- Keeps a data logger dry under the deck of a lake drone. Rating IP67, taken as 1 m of water. 12 a year, no mould budget.
- Datum: box centre; front is negative.
- Lid: flat but for four bosses, 210 x 138, and the box hangs from it. The bosses are 10 mm across and reach 7 mm below it, at (±90, -47) and (±90, 23). Ten M3 screws reach 4 mm below it, at (±98, ±62), (±44, ±62) and (±98, 0). It stops on the box's rim.
- Seal between them: soft foam, 4 thick, wanted at about two thirds of that.
- Fittings reach 18 below the lid's underside, and their leads need room to lie in loops.
- Circuit board 130 x 76, holes 120 x 66, for 2.9 mm tapping screws.
- M12 sockets in front at -70, -12 and 70. At the back an M12 cable gland at 55, on a 16 mm rubber washer, and an M12 breather at -70.
- Room below the lid: 100 mm.

With so many ports and bosses and only 12 a year, I sinter the tub in PA12 and seal its pores with epoxy. It is 64 mm deep: the board sits 12 mm up, and the lid's fittings still leave about 32 mm over it for the leads.

Walls and floor are 3 mm. Under 1 m of water the floor sees about 0.5 x 0.01 x (132 / 3)² = 10 MPa, well below what the nylon bears.

The rim thickens to 9 mm for a groove 5.8 mm wide and 2.7 deep, which squeezes the 4 mm foam by a third when the lid lands. The groove bends inward round every screw, so all ten brass inserts stay outside the seal. Extra bosses carry the six side inserts. The lid's own bosses pass inside the rim, the two front ones with only 0.3 mm to spare at the corners. Sintering can be out by as much, so I try each lid on before the epoxy and file the rim's front corners until it drops in freely; 1.8 mm stands there between the opening and the groove, and half a millimetre can go.

The port holes are 12.4 mm. A spot face 17.5 mm across and 0.5 deep gives the gland's washer a flat seat. Four bosses 9 mm high hold the board off the floor.

CAD program (build123d, mm):

```python
"""Logger box. The origin is the middle of its underside; y runs to the back, z up to the lid."""

import math
from build123d import *

BOX_W = 210
BOX_H = 64
BOX_WALL = 3
BOX_RIM = 9
BOX_CORNER = 7
LOGGER_BOX_L = 138
PILOT_BOX_L = 120
SIDE_SCREW_PITCH, SCREW_LAND = 88, 1.8  # besides the corner screws, the lid has two on each long side and one on each end
GROOVE_DEPTH = 2.7
PORT_Z, LINK_X, LINK_Z = 30, 55, 42  # height of the sockets and the breather; place and height of the cable gland
GLAND_SEAT, BOX_VENT_X = (17.5, 0.5), 70  # diameter and depth of the spot face under the gland; the breather's distance from the middle
PROBE_PORTS = (-70, 70, -12)  # x of the port probe's, the starboard probe's and the spare socket
BOSS_H = 9  # under the board
LOGGER_HOLES = (120, 66)
SIDES = (1, -1)  # port, starboard
ON_FLOOR = (Align.CENTER, Align.CENTER, Align.MIN)
HANGING = (Align.CENTER, Align.CENTER, Align.MAX)


def at(point, axis=(0, 0, 1), across=None):
    """The place whose z points along axis."""
    return Location(Plane(origin=point, x_dir=across, z_dir=axis))


def corners(pitch, x=0):
    """Four holes on a rectangle."""
    return [(x + a * pitch[0] / 2, b * pitch[1] / 2) for a in (-1, 1) for b in (-1, 1)]


SIDE_SCREWS = corners((SIDE_SCREW_PITCH, LOGGER_BOX_L - 2 * BOX_CORNER)) + [(hand * (BOX_W / 2 - BOX_CORNER), 0) for hand in SIDES]  # of the logger's lid


def box_plan(length, inset, corner, z, sides=()):
    """An outline inside a box's walls that passes the corner screws, and those along its sides."""
    with BuildSketch(Plane.XY.offset(z)) as sketch:
        Rectangle(BOX_W - 2 * inset, length - 2 * inset)
        chamfer(sketch.vertices(), corner)
        for x, y in sides:
            outward = math.copysign(90, y) if y else 90 - math.copysign(90, x)
            with Locations(Location((x, y), outward - 45) * Pos(-inset - SCREW_LAND, -inset - SCREW_LAND)):
                RectangleRounded(3 * BOX_RIM, 3 * BOX_RIM, inset + SCREW_LAND, align=Align.MIN, mode=Mode.SUBTRACT)
        lines = sketch.edges().filter_by(GeomType.LINE)
        fillet([v for v in sketch.vertices() if sum(v in line.vertices() for line in lines) == 2], 3)
    return sketch.sketch


def lid_screws(length, sides=()):
    return [*corners((BOX_W - 2 * BOX_CORNER, length - 2 * BOX_CORNER)), *sides]


FRONT_PORTS = [at((x, -LOGGER_BOX_L / 2, PORT_Z), (0, -1, 0), (1, 0, 0)) for x in PROBE_PORTS]
LINK_PORTS = [at((LINK_X, LOGGER_BOX_L / 2, LINK_Z), (0, 1, 0), (1, 0, 0)), at((-LINK_X, -PILOT_BOX_L / 2, LINK_Z), (0, -1, 0), (1, 0, 0))]
VENT_PORTS = [at((-BOX_VENT_X, LOGGER_BOX_L / 2, PORT_Z), (0, 1, 0), (1, 0, 0)), at((BOX_VENT_X, -PILOT_BOX_L / 2, PORT_Z), (0, -1, 0), (1, 0, 0))]
length = LOGGER_BOX_L
bosses = corners(LOGGER_HOLES)
ports = [(place, 12.4) for place in (*FRONT_PORTS, LINK_PORTS[0], VENT_PORTS[0])]
gland = LINK_PORTS[0]
sides = SIDE_SCREWS

with BuildPart() as part:
    with BuildSketch():
        RectangleRounded(BOX_W, length, 6)
    extrude(amount=BOX_H)
    fillet(part.faces().sort_by(Axis.Z)[0].edges(), 2)
    extrude(box_plan(length, BOX_WALL, 13, BOX_WALL), amount=BOX_H - BOX_WALL - 6, mode=Mode.SUBTRACT)
    extrude(box_plan(length, BOX_RIM, 11.5, BOX_H, sides), amount=-7, mode=Mode.SUBTRACT)
    for x, y in sides:
        with Locations((x, y, BOX_H)):
            Cylinder(5, 10, align=HANGING)
    extrude(box_plan(length, 1.6, 15.6, BOX_H, sides) - box_plan(length, 7.4, 12.2, BOX_H, sides), amount=-GROOVE_DEPTH, mode=Mode.SUBTRACT)
    with Locations(*[(x, y, BOX_H) for x, y in lid_screws(length, sides)]):
        Hole(2, 8)
    with Locations(gland):
        Hole(GLAND_SEAT[0] / 2, GLAND_SEAT[1])
    with Locations(*[(x, y, BOX_WALL) for x, y in bosses]):
        Cylinder(3.5, BOSS_H, align=ON_FLOOR)
        Cylinder(2.3 / 2, BOSS_H, align=ON_FLOOR, mode=Mode.SUBTRACT)
    for place, d in ports:
        with Locations(place):
            Cylinder(d / 2, 2 * BOX_WALL + 1, mode=Mode.SUBTRACT)

result = part.part
```
